In a microplate reader, light comes down through eight wells at once in line. This piece holds the lenses that catch it and the photodiode board beneath them.

Origin: deck's top at the middle of the row; y along the row, z up; mm.

- Eight drum lenses, diameter 7.4 with R4 ball ends, centres at z = 16.5, y = ±4.5, ±13.5, ±22.5, ±31.5.
- Board 30 wide, 1.6 thick, y = -63.5 to 43, underside at z = 6; M3 screws from below at y = -59.5 and 39. Parts on top stand up to 2.5 high, between the screws.
- Deck threads M3 at y = -69.5 and 49.
- The board's lead goes down through a sleeved 5.5 mm hole in the deck, at y = -54 on the row's line.
- A plate carrier sweeps over at z = 22.
- Free room: 40 across, y from -75 to 77.
- Stray light and spilt liquid must stay off the board.
- 1,500 a year.

A closed lid over the board answers light and spills together, so this is a block milled from 6061 and anodised black: 38 x 127.5 mm and 20 mm high, which leaves 2 mm under the carrier. The lenses stand 0.5 mm proud of it and clear the carrier by 1.5 mm.

Each lens drops into a 7.5 mm bore from above and rests by its ball end on the edge of a 6.8 mm hole. That edge lies √(4² - 3.4²) = 2.1 mm below the lens's centre, so the bore's depth and the hole's diameter set the height: a hole 0.1 mm wider lets the lens down by 0.08 mm. Glue all round each lens holds it down and shuts the 0.05 mm gap beside it against spills. Between neighbouring seats 1.5 mm of metal remains.

From below, a pocket 32 mm wide takes the board, which is screwed up against a ledge at 7.6 mm. Its middle goes 3 mm deeper, for the parts. The walls run down to the deck all round, while the board itself stays 6 mm above it.

The two deck screws have their heads sunk 5.5 mm, out of the carrier's way. Pocket corners are R4.2 for the cutter.

The model, in build123d:

```python
"""Lower lens bar."""

from math import sqrt
from build123d import *

PCB = 1.6
PITCH = {2: 0.4, 2.5: 0.45, 3: 0.5, 4: 0.7}
M3_CLEAR = 3.4
DETECTOR_W, DETECTOR_H, DETECTOR_Y, DETECTOR_FEET, DETECTOR_SUNK = 38, 20, (-74, 53.5), (-69.5, 49), 5.5
DRUM_R, DRUM_D, DRUM_Z, DRUM_STOP = 4, 7.4, 16.5, 6.8
BOARD_Z = 6
DETECTOR_SCREWS = (-59.5, 39)
WELL_PITCH = 9
ROWS = [(i - 3.5) * WELL_PITCH for i in range(8)]
SUB = Mode.SUBTRACT


def span(x0, x1, y0, y1, r=0, mode=Mode.ADD):
    """A rectangle between its sides, in the sketch at hand."""
    with Locations(((x0 + x1) / 2, (y0 + y1) / 2)):
        RectangleRounded(x1 - x0, y1 - y0, r, mode=mode) if r else Rectangle(x1 - x0, y1 - y0, mode=mode)


def bores(plane, places, d, depth):
    """Flat-bottomed holes into the face that looks along the plane's z."""
    with Locations(plane), Locations(*places):
        Cylinder(d / 2, depth, align=(Align.CENTER, Align.CENTER, Align.MAX), mode=SUB)


def drilled(plane, places, d, depth):
    """Blind holes that end in the drill's point."""
    bores(plane, places, d, depth)
    with Locations(plane.offset(-depth)), Locations(*places):
        Cone(0, d / 2, 0.3 * d, align=(Align.CENTER, Align.CENTER, Align.MAX), mode=SUB)


def tapped(plane, places, d, depth):
    """Blind threads, with the core hole under them."""
    bores(plane, places, d, depth)
    drilled(plane, places, d - PITCH[d], depth + 3 * PITCH[d])


def below(z=0):
    """The plane of a face that looks down; its x and y are those of the piece, swapped."""
    return Plane.YX.offset(-z)


half, top, rows = DETECTOR_W / 2, Plane.XY.offset(DETECTOR_H), [(0, y) for y in ROWS]
with BuildPart() as bar:
    with BuildSketch():
        span(-half, half, *DETECTOR_Y, 2)
    extrude(amount=DETECTOR_H)
    for past, height in ((5.5, BOARD_Z + PCB), (-3.5, BOARD_Z + PCB + 3)):  # room for the board, and for its parts
        with BuildSketch():
            span(3 - half, half - 3, DETECTOR_SCREWS[0] - past, DETECTOR_SCREWS[1] + past, 4.2)
        extrude(amount=height, mode=SUB)
    bores(top, rows, DRUM_STOP, DETECTOR_H)
    bores(top, rows, DRUM_D + 0.1, DETECTOR_H - DRUM_Z + sqrt(DRUM_R**2 - DRUM_STOP**2 / 4))
    bores(top, [(0, y) for y in DETECTOR_FEET], M3_CLEAR, DETECTOR_H)
    bores(top, [(0, y) for y in DETECTOR_FEET], 6.5, DETECTOR_SUNK)
    tapped(below(BOARD_Z + PCB), [(y, 0) for y in DETECTOR_SCREWS], 3, 6)

result = bar.part
```
